A raised cover for the seam between the robot's front and rear shells, one on each flank.

The flank leans in 10 degrees. Measure up the flank from its lower rim, sideways from the seam and outward from the flank's face.
- Two supports stand on the seam at 155 and 352 up. They end 18.5 outward and have M4 threads. Each has a foot 78 wide and 6 thick.
- Below, the posts of a vent rim end 25 up. Their tops are level, so at their outer faces they end 21.5 up. They are 22 proud and 346 wide over both; the panel should carry on from them, flush.
- Above, a camera's strap ends 516 up. The camera on it overhangs the panel: it reaches down to 508.5 up, at 24 to 30 outward.

The panel must lift off without touching anything else, since it comes off first at every screen repair. It gets leaned on by the public. White, to match the shells. 120 a year.

The supports and the vent rim already fix the depth: 18.5 plus a 3.5 mm wall is 22, flush with the posts. A shallow tray like this is quick to vacuum-form in ABS, and it takes the same paint as the shells.

It runs from 28 to 510 up the flank, so it clears the rim by 3 and the strap by 6. At the foot it is 354 wide, to match the posts, and it tapers to 160 at the top. That still covers the supports' feet.

The panel must be pulled off level, not square to the flank: square, its top edge would catch the camera by over 1. Pulled level, it sinks along the flank by tan 10 degrees of its way out. At 30 outward its top is down 5.3, to 504.7, and passes almost 4 under the camera. At 22 outward its foot is down 3.9, to 24.1, and passes 2.6 over the posts.

Sides and top lean 15 degrees, which frees the part from its tool. The foot leans only 4, so that it stays close to the vent rim. Outer edges are rounded 7, the top corners 42.

The rim stops 0.5 off the flank, so the panel rests on its supports and does not rub the paint. Two 4.5 mm holes take the screws. A groove 1.5 wide and 0.6 deep runs down the middle.

The part in CadQuery (millimetres):

```python
"""Side panel. Raised panel over the seam of the upper shells."""

import math
import cadquery as cq

CLEAR = {3: 3.4, 4: 4.5, 5: 5.5, 6: 6.6, 8: 9}  # clearance holes, by thread


def sin(degrees):
    return math.sin(math.radians(degrees))


def cos(degrees):
    return math.cos(math.radians(degrees))


SEAM = 0.5  # half the gap between the front and rear shells, and the gap under a side panel
PANEL_FROM, PANEL_TO, PANEL_LOW_W, PANEL_TOP_W = 28, 510, 354, 160  # side panel, at its foot
PANEL_H, PANEL_WALL, PANEL_DRAFT, PANEL_FOOT_DRAFT, PANEL_TOP_R, PANEL_EDGE = 22, 3.5, 15, 4, 42, 7
PANEL_SCREWS = (155, 352)  # up the flank from its rim
GROOVE_W, GROOVE_DEEP = 1.5, 0.6  # down the middle of a side panel


def panel_form(wall=0, below=0):
    """The side panel as a solid on the flank, less its wall."""
    slant = math.degrees(math.atan2((PANEL_LOW_W - PANEL_TOP_W) / 2, PANEL_TO - PANEL_FROM))
    form = (
        cq.Workplane("XY", origin=(0, PANEL_TO / 2, -below))
        .box(2 * PANEL_LOW_W, 2 * PANEL_TO, PANEL_H - wall + below, centered=(True, True, False))
    )
    walls = [((0, PANEL_FROM, 0), -90, PANEL_FOOT_DRAFT), ((0, PANEL_TO, 0), 90, PANEL_DRAFT),
             ((PANEL_LOW_W / 2, PANEL_FROM, 0), slant, PANEL_DRAFT),
             ((-PANEL_LOW_W / 2, PANEL_FROM, 0), 180 - slant, PANEL_DRAFT)]
    for foot, facing, lean in walls:
        outward = (cos(facing) * cos(lean), sin(facing) * cos(lean), sin(lean))
        outside = (
            cq.Workplane(cq.Plane(origin=foot, normal=outward))
            .workplane(offset=-wall)
            .rect(8 * PANEL_TO, 8 * PANEL_TO)
            .extrude(4 * PANEL_TO)
        )
        form = form.cut(outside)
    # upright corners first, then the rim of the top
    form = form.edges("not #Z").edges(">Y").fillet(PANEL_TOP_R - wall)
    form = form.edges("not #Z").edges("<Y").fillet(PANEL_EDGE + 3 - wall)
    return form.faces(">Z").edges().fillet(PANEL_EDGE - wall)


above_seam = (
    cq.Workplane("XY", origin=(0, 0, SEAM))
    .box(2 * PANEL_LOW_W, 4 * PANEL_TO, 2 * PANEL_H, centered=(True, True, False))
)
groove = (
    cq.Workplane("XY", origin=(0, 0, PANEL_H - GROOVE_DEEP))
    .box(GROOVE_W, PANEL_TO, GROOVE_DEEP, centered=(True, False, False))
)

panel = (
    panel_form()
    .cut(panel_form(PANEL_WALL, 5))
    .intersect(above_seam)
    .cut(groove)
    .copyWorkplane(cq.Workplane("XY", origin=(0, 0, PANEL_H)))
    .pushPoints([(0, at) for at in PANEL_SCREWS])
    .hole(CLEAR[4])
)

result = panel
```
